A round barrel travels inside square tubes and must not turn in them. This part makes its upper end square. Datum: a shoulder on the barrel.

- Barrel: 115.85 mm in diameter for 50 mm above the shoulder, 120 mm below it. Two 10.3 mm holes, opposite each other on the square's diagonal, at 41 mm, for carrying torque.
- A 126 mm gland rim covers the barrel's end at 50 mm.
- Tubes: 144 mm square inside, varying with the batch.
- Four plastic pads, 104 wide × 43 high × 8 mm, on shims of 0.2 to 2.5 mm, each with two M6 screws 40 mm either side of its middle.
- Loads: 865 N m. If it catches on a tube's edge, blows on the pads' ends and up to 128 kN along the axis.
- 150 a year.

The bore nearly fills the square. At 125 mm across, the wall is only 4.5 mm in the middle of each side, but there is plenty of steel toward the corners. So all the threads go there: the M6 holes at ±40 mm, and two M10 holes through opposite corners.

The M10 set screws reach into the barrel's holes and carry the torque, 865 N m / (2 × 58 mm) = 7.5 kN each.

A 136 mm ledge, 6 mm high, runs round the lower end. The pads stand on it, so a blow on their upper ends, as the slider rises, does not shear their screws. A pull along the axis goes into the barrel's shoulder.

The height is 49.8 mm, which leaves 0.2 mm under the gland's rim. S355 plate is flame-cut, then milled from both sides and drilled in a jig.

CAD program (OpenSCAD, mm):

```openscad
// Slider.

$fn = 96;
eps = 0.01;

SIDES = [0, 90, 180, 270];
BARREL_D = 120;
SLIDER_L = 50;
SLIDER_SEAT = BARREL_D - 4;  // the slider's shoulder bears the full pull
SLIDER_W = 125;
SLIDER_CORNER = 10;
SLIDER_H = SLIDER_L - 0.2;
LEDGE_W = 136;  // the pads stand on this ledge, so that a blow on their ramps spares their screws
LEDGE_H = 6;
SLIDER_KEY_Z = 41;
SLIDER_KEY_ANGLES = [45, 225];
SLIDER_KEY_HOLE = [8.5, 33, 10, 31.5];  // d, depth, tap, thread
SLIDER_CORNER_R = (SLIDER_W - SLIDER_CORNER) / sqrt(2);
PAD_L = 43;
PAD_SCREW_OFF = 40;
PAD_SCREW_Z = LEDGE_H + PAD_L / 2;
PAD_SCREW_HOLE = [5, 14, 6, 11.5];  // d, depth, tap, thread
SEAT_CHAMFER = 0.3;

// A place on the side of a piece: its z points outward.
// Angles run from +y toward +x, and across moves toward larger angles.
module radial(angle, r, z, across = 0) {
    rotate(-angle) translate([across, r, z]) rotate([-90, 0, 0]) children();
}

// Two places on each of a square's four sides.
module on_sides(r, z, off) {
    for (angle = SIDES, across = [-off, off])
        radial(angle, r, z, across) children();
}

// The room of a tapped hole that goes down from z = 0.
module bit(hole) {
    d = hole[0];
    depth = hole[1];
    tap = hole[2];
    thread = hole[3];
    rotate_extrude()
        polygon([
            [0, -depth - d / 2 * tan(31)],
            [d / 2, -depth],
            [d / 2, -thread],
            [tap / 2, -thread],
            [tap / 2, eps],
            [0, eps]
        ]);
}

module slider_outline(width) {
    corner = SLIDER_CORNER + width - SLIDER_W;
    hull() {
        square([width, width - 2 * corner], center = true);
        square([width - 2 * corner, width], center = true);
    }
}

// The room of the bore, with a chamfer at both ends.
module seat() {
    r = SLIDER_SEAT / 2;
    c = SEAT_CHAMFER;
    rotate_extrude($fn = 360)
        polygon([
            [0, -eps],
            [r + c + eps, -eps],
            [r, c],
            [r, SLIDER_H - c],
            [r + c + eps, SLIDER_H + eps],
            [0, SLIDER_H + eps]
        ]);
}

difference() {
    union() {
        linear_extrude(SLIDER_H) slider_outline(SLIDER_W);
        linear_extrude(LEDGE_H) slider_outline(LEDGE_W);
    }
    seat();
    on_sides(SLIDER_W / 2, PAD_SCREW_Z, PAD_SCREW_OFF) bit(PAD_SCREW_HOLE);
    for (angle = SLIDER_KEY_ANGLES)
        radial(angle, SLIDER_CORNER_R, SLIDER_KEY_Z) bit(SLIDER_KEY_HOLE);
}
```
